An ultrasonic sensor must stand upright at the front of a small robot's deck and look straight ahead. Measure from the middle of the deck's top front edge.

The sensor's middle is 32 mm up, and the back of its board is 11 mm behind the edge. The board is 45 x 20 mm with four 2.2 mm holes on 40 x 16 mm. Soldered legs stick out 1.5 mm behind it, 8 and 18 mm to each side of the middle. A socket with its plug, 12.4 mm wide, stands 9.3 mm out of the back, centred 8.5 mm below the middle. The plug is pulled off rearwards.

The deck offers M3 threads at x ±15, 27 mm behind the edge. A display begins 59 mm behind the edge. Allow for a 10 N push on the sensor. Dry rooms, 100 a year.

The plug needs open space behind the board, so the upright is a fork. Two posts, each 6 mm wide, stand on either side of a 35 mm opening that runs out at the top, and the plug pulls straight back between them.

The outer legs, 18 mm from the middle, lie in front of the posts. The board therefore stands on 3 mm nylon spacers, which leave 1.5 mm between the legs and the metal.

Each post has two tapped M2 holes. In 2 mm sheet that is five turns of thread, and no nuts have to be held behind the board.

A 10 N push at the sensor's middle acts 20 mm above the posts' roots: 200 N mm on 8 mm³ gives 25 MPa, well within 5052-H32. An 18 mm foot folds back onto the deck, with two 3.4 mm holes.

The blank is laser-cut and bent once, then drilled and tapped in a jig.

CAD program (CadQuery, mm):

```python
"""Sonar bracket. The origin is level with the sensor's middle, on the upright's rear face, 16 mm behind the deck's front edge; y points down to the deck and z forward."""

import cadquery as cq

DECK_TOP = 60
M3_CLEAR = 3.4
SHEET_T, BEND_R, SHEET_CORNER = 2, 2, 3


def corners(w, h):
    return [(sx * w / 2, sy * h / 2) for sy in (-1, 1) for sx in (-1, 1)]


SONAR_Z = 92
SONAR_HOLES = corners(40, 16)
SONAR_BRACKET_W, SONAR_BRACKET_TOP, SONAR_WINDOW_W, SONAR_WINDOW_BELOW = 47, 11.5, 35, 20  # behind the sensor
SONAR_FOOT, SONAR_SCREW_X, SONAR_SCREW_IN, SONAR_THREAD = 18, 15, 11, 2


def angle_section(below, rise, flange):
    """A plate on z = 0 from y = -below to rise, where a flange folds back to z = -flange."""
    bend = rise - SHEET_T - BEND_R
    return (
        cq.Workplane("YZ")
        .moveTo(-below, 0)
        .lineTo(bend, 0)
        .tangentArcPoint((rise - SHEET_T, -BEND_R), relative=False)
        .lineTo(rise - SHEET_T, -flange)
        .lineTo(rise, -flange)
        .lineTo(rise, -BEND_R)
        .tangentArcPoint((bend, SHEET_T), relative=False)
        .lineTo(-below, SHEET_T)
        .close()
    )


rise = SONAR_Z - DECK_TOP

# two posts carry the board's spacers; its socket and plug stand free between them
window = (
    cq.Workplane("XY")
    .rect(SONAR_WINDOW_W, 2 * SONAR_WINDOW_BELOW)
    .extrude(SHEET_T)
    .edges("|Z")
    .fillet(SHEET_CORNER)
)

bracket = (
    angle_section(SONAR_BRACKET_TOP, rise, SONAR_FOOT)
    .extrude(SONAR_BRACKET_W / 2, both=True)
    .edges("|Y and <Z")
    .fillet(SHEET_CORNER)
    .cut(window)
    .edges("|Z and <Y")
    .fillet(SHEET_T)
)
bracket = (
    bracket.copyWorkplane(cq.Workplane("XY", origin=(0, 0, SHEET_T)))
    .pushPoints(SONAR_HOLES)
    .hole(SONAR_THREAD, 2 * SHEET_T)  # tapped M2
)
bracket = (
    bracket.copyWorkplane(cq.Workplane("ZX", origin=(0, rise, 0)))
    .pushPoints([(-SONAR_SCREW_IN, side * SONAR_SCREW_X) for side in (-1, 1)])
    .hole(M3_CLEAR, 2 * SHEET_T)
)

result = bracket
```
